A soft air tube on a rehabilitation glove must stay on its plastic nipple when somebody tugs it. This part clamps it there.

- Over the nipple's stem the tube is 7.0 mm across. Counted from the tube's end, the barb's edge is at 3.1 mm, and the grip should fall before it.
- The part is put in place first. The tube is then threaded through it while it is held open with two fingers, without a tool.
- A rubber collar on the tube begins 5.7 mm from the tube's end. On the other side a rubber neck, 11.3 mm across, begins 0.3 mm beyond the end.
- Pressure is up to 0.9 bar.
- It sits in the open on the back of the hand, so no sharp end may face a finger. Sweat reaches it.
- Five per glove make 100,000 a year.

Only 3.1 mm of tube is free for the grip, and the clamp must open between two fingers. A worm-drive or crimped clamp is wider or needs a tool. A spring clip bent from 0.7 mm wire does both jobs, and stainless 301 stands sweat.

The wire wraps the tube for 400 degrees, so the ends pass each other and pinching the ears widens the coil. A pitch of 0.9 mm keeps the crossing turns 0.2 mm apart. The coil takes up 1.7 mm along the tube. On the tube its bore is 6.7 mm, so it squeezes the 7 mm tube by 0.3 mm across; it is wound tighter still to keep its force.

Each ear leaves the coil through a 95 degree knee, with a radius of twice the wire. It runs straight for 6 mm and loops back, so a finger meets a round bend and no cut end. The loops stand about 9 mm apart, an easy pinch.

The model, in FreeCAD:

```python
"""Wire clip. A spring hose clip: pinching its looped ears opens it. Z is the tube's axis, and the ears point to +Y.
The origin is the middle of the coil, which sits 1.2 mm from the tube's end."""

import FreeCAD as App
import Part
from FreeCAD import Vector

CLIP_WIRE = 0.7
CLIP_EAR = 6
CLIP_LOOP_R = 1.3
CLIP_KNEE_R = 1.4
CLIP_WRAP = 400
CLIP_PITCH = 0.9
CLIP_LOOP = 190
CLIP_KNEE = 95
FLARE_D = 7

X = Vector(1, 0, 0)
Z = Vector(0, 0, 1)


def across(frame):
    """The plane square to a frame's X, with the frame's Y and Z as its own x and y."""
    return frame * App.Placement(Vector(), App.Rotation(Vector(1, 1, 1), 120))


CLIP_R = (FLARE_D + CLIP_WIRE) / 2 - 0.15
CLIP_TAIL = CLIP_EAR - 1.5
CLIP_BENDS = [(CLIP_TAIL, 0, CLIP_LOOP, CLIP_LOOP_R, 0), (CLIP_EAR, 90, CLIP_KNEE, CLIP_KNEE_R, 0), (0, 180, CLIP_WRAP, CLIP_R, CLIP_PITCH),
              (0, 180, CLIP_KNEE, CLIP_KNEE_R, 0), (CLIP_EAR, 90, CLIP_LOOP, CLIP_LOOP_R, 0), (CLIP_TAIL, 0, 0, 0, 0)]


def clip_wire():
    """The frames along each straight and bend of the clip's wire, seen from its coil."""
    frame, runs = App.Placement(), []
    for feed, turn, angle, radius, pitch in CLIP_BENDS:
        if feed:
            runs.append([frame, frame * App.Placement(Vector(feed, 0, 0), App.Rotation())])
        frame, count = frame * App.Placement(Vector(feed, 0, 0), App.Rotation(X, turn)), 12 if pitch else 2
        if pitch:
            coil = frame * App.Placement(Vector(0, radius, pitch * angle / 720), App.Rotation(Z, angle / 2))
        if angle:
            back = App.Placement(Vector(0, -radius, 0), App.Rotation())
            runs.append([frame * App.Placement(Vector(0, radius, pitch * angle * k / count / 360), App.Rotation(Z, angle * k / count)) * back
                         for k in range(count + 1)])
            frame = runs[-1][-1]
    return [[coil.inverse() * frame for frame in run] for run in runs]


runs = clip_wire()
edges = []
for run in runs:
    points = [frame.Base for frame in run]
    if len(points) == 2:
        edges.append(Part.LineSegment(*points).toShape())
    for k in range(0, len(points) - 2, 2):
        edges.append(Part.Arc(*points[k:k + 3]).toShape())

profile = Part.Wire([Part.makeCircle(CLIP_WIRE / 2)])
profile.Placement = across(runs[0][0])
clip = Part.Wire(edges).makePipeShell([profile], True, False)

result = clip
Part.show(result)
```
